The left end of a beach cleaner's finger rotor needs a carrier, which also holds the hood over the rotor. Take the rotor's axis as datum, in mm forward and up; the ground is at -103. The 25 mm shaft runs in an oval flange bearing with two M12 bolts 99 apart, on a line rising forward at 53 degrees. Behind, two M8 screws at (-90, 9) and (-90, 69) and one at (-140, 115) hold the carrier against spacers and a rod that end 380 from the machine's middle. The hood's underside runs from (2, 103) to (72, 73) and (104, -4). Its M5 screws come from outside, 367 from the middle, at 21 and 52 past each of the first two points. A rock may push the carrier rearward with 1,050 N at axis height. Thirty a year, in salt and sand.

The bearing needs a flat upright face and the hood needs two sloping ones at right angles to it. One 5 mm steel plate gives all three: laser-cut, with two 30 mm flanges folded inward under the hood. Welded brackets would do the same with more pieces and more distortion.

Nobody can reach a nut under the hood, so its M5 screws go into threads in the flanges. Five millimetres holds six turns, enough for a sheet cover.

The 1,050 N push acts 39 mm below the middle of the two rear screws. Half the push plus 1,050 x 39 / 60 puts about 1,200 N on the worse of them, little for an M8.

A 40 mm hole clears the shaft. The lower edge lies 67 mm below the axis and rises towards the front, so the arm runs 36 mm above level ground. Every other hole takes a bolt or a screw.

The model, in build123d:

```python
"""Left arm. x points forward, y to the left from the machine's middle, z up from the ground; the rotor's axis is at x = 695, z = 103."""

import math
from build123d import *

SKIN = 2  # the hood's sheet
PLATE = 5
CLEAR = {3: 3.4, 4: 4.5, 5: 5.5, 6: 6.6, 8: 9, 10: 11, 12: 13.5}
RETURN = 30  # flanges under the hood
ARM_Y = 385
UNIT_BOLTS = 99
ROTOR = (695, 103)
CHAIN_SLOPE = 37
HOOD = ((640, 206), (697, 206), (767, 176), (799, 99))  # its underside
HOOD_SCREW_Y = 367
HOOD_SCREWS = (21, 52)
ROD = (555, 218)
ARM_BOLTS = ((605, 112), (605, 172))
GUARD_POSTS = (52, 92)
X = Vector(1, 0, 0)
Y = Vector(0, 1, 0)
CUT = Mode.SUBTRACT
DOWN = (Align.CENTER, Align.CENTER, Align.MAX)


def xz(point, y=0):
    return Vector(point[0], y, point[1])


def facing(point, way, x_dir=None):
    """A place at point whose z points that way."""
    way = Vector(way).normalized()
    return Location(Plane(point, x_dir=x_dir or (Y if abs(way.X) > 0.99 else X - way * way.X), z_dir=way))


def polar(centre, radius, degrees):
    return centre[0] + radius * math.cos(math.radians(degrees)), centre[1] + radius * math.sin(math.radians(degrees))


def on_line(a, b, s, off=0):
    """The point s from a toward b, and off to the left of that way."""
    heading = math.degrees(math.atan2(b[1] - a[1], b[0] - a[0]))
    return polar(polar(a, s, heading), off, heading + 90)


ROTOR_BOLTS = [polar(ROTOR, k * UNIT_BOLTS / 2, 90 - CHAIN_SLOPE) for k in (-1, 1)]
POSTS = [polar(ROTOR, p, 180 - CHAIN_SLOPE) for p in GUARD_POSTS]


def hood_screws(s):
    return [facing(xz(on_line(a, b, d, SKIN), s * HOOD_SCREW_Y), xz(on_line(a, b, 0, 1)) - xz(a)) for a, b in (HOOD[1:3], HOOD[2:4]) for d in HOOD_SCREWS]


def pierce(d, places, depth=12):
    """Holes down the z of each place."""
    with Locations(*[p * Pos(0, 0, 1) for p in places]):
        Cylinder(d / 2, depth + 1, align=DOWN, mode=CUT)


def folded(t, out, facets, radius=None, beside=()):
    """Bent sheet, t thick. facets: (parent's index, corners) of its face toward out, the first with no parent; each is bent
    from its parent along their common edge. Facets that only meet, or meet one of beside, get an open corner to weld."""
    radius = radius or t
    rings, normals = [], []
    edges = lambda ring: list(zip(ring, ring[1:] + ring[:1]))
    shares = lambda ring, a, b: any((p - a).length + (q - b).length < 1e-6 for p, q in edges(ring))
    for parent, corners in [*facets, *[(-1, c) for c in beside]]:
        ring = [Vector(c) for c in corners]
        normal = sum((a.cross(b) for a, b in edges(ring)), Vector()).normalized()
        if normal.dot(Vector(out)) < 0 if parent is None else any(shares(r, a, b) for r in rings for a, b in edges(ring)):
            ring, normal = ring[::-1], -normal
        rings.append(ring)
        normals.append(normal)
    lines, bends = [], []
    for i, ring in enumerate(rings[:len(facets)]):
        inset = []
        for k, (a, b) in enumerate(edges(ring)):
            way, back = (b - a).normalized(), 0
            for j, other in enumerate(rings):
                if shares(other, b, a):
                    angle = normals[i].get_angle(normals[j])
                    convex = normals[i].cross(normals[j]).dot(way) > 0
                    bent = j < len(facets) and (facets[j][0] == i or facets[i][0] == j)
                    back = (radius * bent + t * convex) * math.tan(math.radians(angle / 2)) + 0.02 * (not bent)
                    if bent and i < j:
                        bends.append((i, k, j, next(m for m, p in enumerate(other) if (p - b).length < 1e-6), way, angle, convex))
            inset.append((a + normals[i].cross(way) * back, way))
        corners = [p + u * ((q - p).cross(v).dot(normals[i]) / u.cross(v).dot(normals[i])) for (p, u), (q, v) in zip(inset[-1:] + inset[:-1], inset)]
        lines.append([[a, b] for a, b in edges(corners)])
    solids, bent_edges = [], {e for i, k, j, m, *_ in bends for e in ((i, k), (j, m))}
    for i, k, j, m, way, angle, convex in bends:  # a bend runs where both facets have metal; their corners are relieved
        start, end = max(lines[i][k][0].dot(way), lines[j][m][1].dot(way)), min(lines[i][k][1].dot(way), lines[j][m][0].dot(way))
        meets = lambda turn: any((f, (e + d) % len(lines[f])) in bent_edges for f, e, d in ((i, k, turn), (j, m, -turn)))
        start, end = start + 0.6 * t * meets(-1), end - 0.6 * t * meets(1)
        for f, e, ends in ((i, k, (start, end)), (j, m, (end, start))):
            for n, s in enumerate(ends):
                shift, near = s - lines[f][e][n].dot(way), (e + 2 * n - 1) % len(lines[f])
                lines[f][e][n] += way * shift
                if abs(shift) > 1e-6 and (f, near) not in bent_edges:
                    edge = lines[f][near]
                    edge[1 - n] = lines[f][e][n] if abs(shift) < t / 2 else edge[1 - n] + (edge[n] - edge[1 - n]).normalized() * min(1.5 * abs(shift), 2.5 * t)
        a, b = lines[i][k]
        section = Face(Wire.make_polygon([a, b, b - normals[i] * t, a - normals[i] * t]))
        solids.append(Solid.revolve(section, angle, Axis(a - normals[i] * (radius + t) if convex else a + normals[i] * radius, way if convex else -way)))
    for line, normal in zip(lines, normals):
        points = [p for pair in line for p in pair]
        solids.append(Solid.extrude(Face(Wire.make_polygon([p for p, q in edges(points) if (p - q).length > 1e-5])), -normal * t))
    return solids[0].fuse(*solids[1:], tol=1e-5).clean() if len(solids) > 1 else solids[0]


s = 1

low = on_line(HOOD[3], HOOD[2], 18)
edge = [(537, 206), (541, 233), (570, 234), (612, 202), on_line(*HOOD[1:3], 5, -20), on_line(*HOOD[1:3], 5), HOOD[2], low, on_line(HOOD[3], HOOD[2], 18, 20),
        (778, 62), (715, 36), (655, 36), (588, 102), (586, 165)]
y, inner = s * ARM_Y, s * (ARM_Y - RETURN)
with BuildPart() as arm:
    add(folded(PLATE, s * Y, [(None, [xz(p, y) for p in edge]), *[(0, [xz(a, y), xz(b, y), xz(b, inner), xz(a, inner)]) for a, b in (edge[5:7], edge[6:8])]]))
    at = lambda points: [facing(xz(p, y), s * Y) for p in points]
    pierce(40, at([ROTOR]), PLATE + 1)
    pierce(CLEAR[12], at(ROTOR_BOLTS), PLATE + 1)
    pierce(CLEAR[8], at([ROD, *ARM_BOLTS]), PLATE + 1)
    pierce(5, hood_screws(s), 8)
    if s < 0:
        pierce(8.2, at(POSTS), PLATE + 1)

result = arm.part
```
